A hand crank rolls drills and end mills about their own axis, by friction from this roller. Shanks are hard steel or carbide, 3 to 12.7 mm, pressed down with 6 N at 3 mm, 10 N at 6 mm and 16 N at 12.7 mm.

Along the shaft, zero is the left face of the housing; the tool is on the minus side. The roller's axis is 15.5 from that of a 6 mm tool. Two bearings, 16 x 5, complete the vee at -9.5 and -26.5; their rims come within 11 of the roller's axis. A pressing wheel, 5 wide at -18, comes within 12 of it on 3 mm shanks.

The shaft runs in two bearings of 8 mm bore, whose outer faces are at -1.1 and 43.1. A pulley with 6 mm bore, 15 long, follows at 43.1, with its set screw at 54.6. Run-out shows in the picture. 25 a year.

Run-out and wear on hard shanks settle this part. Roller and shaft are one piece of C45, turned in one chucking against the tailstock; then the lands are hardened and ground.

The axis distance gives the diameter: 15.5 less the tool's 3 leaves a radius of 12.5, so 25 mm. The roller is 30 long, from -33 to -3.

Bearings and pressing wheel would hit a plain cylinder. Three grooves, 6 wide with a 19 mm root, give each 5 mm wheel 0.5 mm at either side and at least 1.5 mm below. Four lands remain, and the shank lies on them at both sides of the pressing wheel. The roots have 1 mm radii.

A 10 mm collar bears on the first bearing's inner ring only. The 8 mm journal passes both bearings, and a 5.98 mm end takes the pulley. A flat under the set screw keeps the screw's burr away from the bore.

The part in build123d (millimetres):

```python
"""Roller."""

from build123d import *

HANDWHEEL_BORE = 6
FLAT = 2.5  # from the axis to the flat of a 6 mm shaft end
BODY_L = 42
ROLLER_D, ROLLER_X, ROLLER_ROOT, GROOVE_W, GROOVE_R = 25, (-33, -3), 19, 6, 1
SHAFT_BEARING, BEARING_FLANGE, SHAFT_COLLAR = (8, 16, 5), 1.1, 10  # F688ZZ
PULLEY_L = 8
PULLEY_X, PULLEY_HUB = BODY_L + BEARING_FLANGE, (13, 7)
IDLER_X = (-9.5, -26.5)
GROOVE_X = (IDLER_X[0], sum(IDLER_X) / 2, IDLER_X[1])  # the idlers and the presser dip into the roller
LEAD_IN = 0.5


def span(size, middle=0):
    return (middle - size / 2, middle + size / 2)


def block(x, y, z, mode=Mode.ADD):
    with Locations((min(x), min(y), min(z))):
        Box(abs(x[1] - x[0]), abs(y[1] - y[0]), abs(z[1] - z[0]), align=Align.MIN, mode=mode)


def turned(*steps, mode=Mode.ADD):
    """Revolves a closed outline of (diameter, z) about Z."""
    with BuildSketch(Plane.XZ) as half:
        Polygon(*[(d / 2, z) for d, z in steps], align=None)
    revolve(half.sketch, Axis.Z, mode=mode)


def shaft_end(length):
    """The journal through both bearings and the 6 mm end for the pulley, as (diameter, z)."""
    journal, step = SHAFT_BEARING[0], PULLEY_X - 0.3
    end = HANDWHEEL_BORE - 0.02
    return [(SHAFT_COLLAR, -BEARING_FLANGE), (journal, -BEARING_FLANGE), (journal, step - 0.3), (journal - 0.6, step),
            (end, step), (end, length - LEAD_IN), (end - 1, length), (0, length)]


grinding_stock = 0

(nose, heel), lands = ROLLER_X, ROLLER_D + 2 * grinding_stock
with BuildPart() as roller:
    turned((0, nose), (ROLLER_D - 1, nose), (lands, nose + LEAD_IN), (lands, heel - LEAD_IN), (ROLLER_D - 1, heel), (SHAFT_COLLAR, heel), *shaft_end(PULLEY_X + PULLEY_L + PULLEY_HUB[1]))
    for x in GROOVE_X:
        a, b = span(GROOVE_W, x)
        turned((ROLLER_ROOT, a), (lands, a), (lands, b), (ROLLER_ROOT, b), mode=Mode.SUBTRACT)
    circles = roller.edges().filter_by(GeomType.CIRCLE)
    neck = circles.filter_by_position(Axis.Z, heel, heel).sort_by(SortBy.RADIUS)[0]
    fillet([neck, *circles.filter_by(lambda e: abs(2 * e.radius - ROLLER_ROOT) < 0.01)], GROOVE_R)
    block(span(HANDWHEEL_BORE), (FLAT, HANDWHEEL_BORE), (PULLEY_X + PULLEY_L, PULLEY_X + PULLEY_L + PULLEY_HUB[1]), Mode.SUBTRACT)

result = roller.part
```
